When the vessel is taken off our reactor head, the temperature probe dangles and its fibre gets broken. We want a small holder on the head where the operator can park the probe's tip from above. The probe is up to 3.2 mm across. Datum is the head's axis and its top face. The head is 56 mm across and has an upright flat 22 mm in front of the axis, 16 mm high from the top down and 35 mm wide. Two M3 threads in the flat lie 6 and 13 mm right of the axis, 11 mm below the top; no screw may go in deeper than 4.5 mm. Below the flat the head widens to 58 mm, and 68 mm below the top to a flange 70 mm across. A drain line runs up the flat in a groove from 8 to 14 mm left of the axis and must stay free. DMF drips are likely. Quantity: 150 a year.

A block of PP is enough: it stands DMF and won't scratch the probe. I mill it to 29 x 8 x 16 mm, the full height of the flat, with upright edges rounded to 1.5 mm.

The probe goes into a 3.5 mm hole that runs right through from top to bottom, so drips don't collect. It lies 21 mm to the right and 26 mm in front of the axis, 33 mm out. A probe pushed through therefore hangs clear of the 29 mm radius below, and its tip can go down as far as the flange. That is why the block reaches past the edge of the flat on the right. On the left it ends 3 mm past the axis, nearly 5 mm from the drain line's groove.

Two 3.4 mm cross holes match the threads. The 8 mm thickness suits a standard M3 x 12 screw, which then enters the head by 4 mm, within the limit.

The part in build123d (millimetres):

```python
"""Probe clip. The head's axis is the z axis, and its top face lies at z = 238, not at 0; front is -y."""

import math
from build123d import *

UP = (0, 0, 1)
DOWN = (0, 0, -1)
FRONT = (0, -1, 0)
BACK = (0, 1, 0)
RIGHT = (1, 0, 0)
UNDER = (Align.CENTER, Align.CENTER, Align.MAX)


def at(x, y, z, axis=UP, turn=0):
    """A place whose z points along axis; on an upright face its y points up."""
    across = RIGHT if axis in (UP, DOWN) else Vector(UP).cross(Vector(axis))
    return Location(Plane((x, y, z), across, axis)) * Rot(0, 0, turn)


def sunk(places, depth):
    return [place * Pos(0, 0, -depth) for place in places]


CLEAR = {2: 2.4, 3: 3.4, 4: 4.5, 5: 5.5}
HEAD_TOP = 238
CLIP_FLAT = -22
CLIP_H = 16
CLIP_T = 8
CLIP_X = (-3, 26)
CLIP_SCREWS = [at(x, CLIP_FLAT - CLIP_T, HEAD_TOP - 11, FRONT) for x in (6, 13)]


def holes(places, d, depth, lead=0):
    """Holes from each place along its -z, starting lead above it."""
    with Locations(*sunk(places, -lead)):
        Cylinder(d / 2, depth + lead, align=UNDER, mode=Mode.SUBTRACT)


def outline(corners):
    """A face from corners (u, v), or (u, v, radius) where they are rounded."""
    with BuildSketch() as sketch:
        Polygon(*[corner[:2] for corner in corners], align=None)
        for corner in corners:
            if len(corner) == 3 and corner[2] > 0:
                fillet(sketch.vertices().sort_by_distance((*corner[:2], 0))[0], corner[2])
    face = sketch.sketch.face()
    return face if face.normal_at().Z > 0 else -face


def prism(face, axis, start, end, mode=Mode.ADD):
    """Extrudes an outline in (y, z), (x, z) or (x, y) along "x", "y" or "z"."""
    plane, way = {"x": (Plane.YZ, RIGHT), "y": (Plane.XZ, BACK), "z": (Plane.XY, UP)}[axis]
    extrude(Pos(Vector(way) * start) * (plane * face), abs(end - start), dir=Vector(way) * math.copysign(1, end - start), mode=mode)


def rectangle(us, vs, radius=0):
    return outline([(us[0], vs[0], radius), (us[1], vs[0], radius), (us[1], vs[1], radius), (us[0], vs[1], radius)])


middle, eye = CLIP_FLAT - CLIP_T / 2, CLIP_X[1] - 5
with BuildPart() as clip:
    prism(rectangle(CLIP_X, (CLIP_FLAT - CLIP_T, CLIP_FLAT), 1.5), "z", HEAD_TOP - CLIP_H, HEAD_TOP)
    holes([at(eye, middle, HEAD_TOP)], 3.5, CLIP_H)  # parks the probe while the vessel is off
    holes(CLIP_SCREWS, CLEAR[3], CLIP_T)

result = clip.part
```
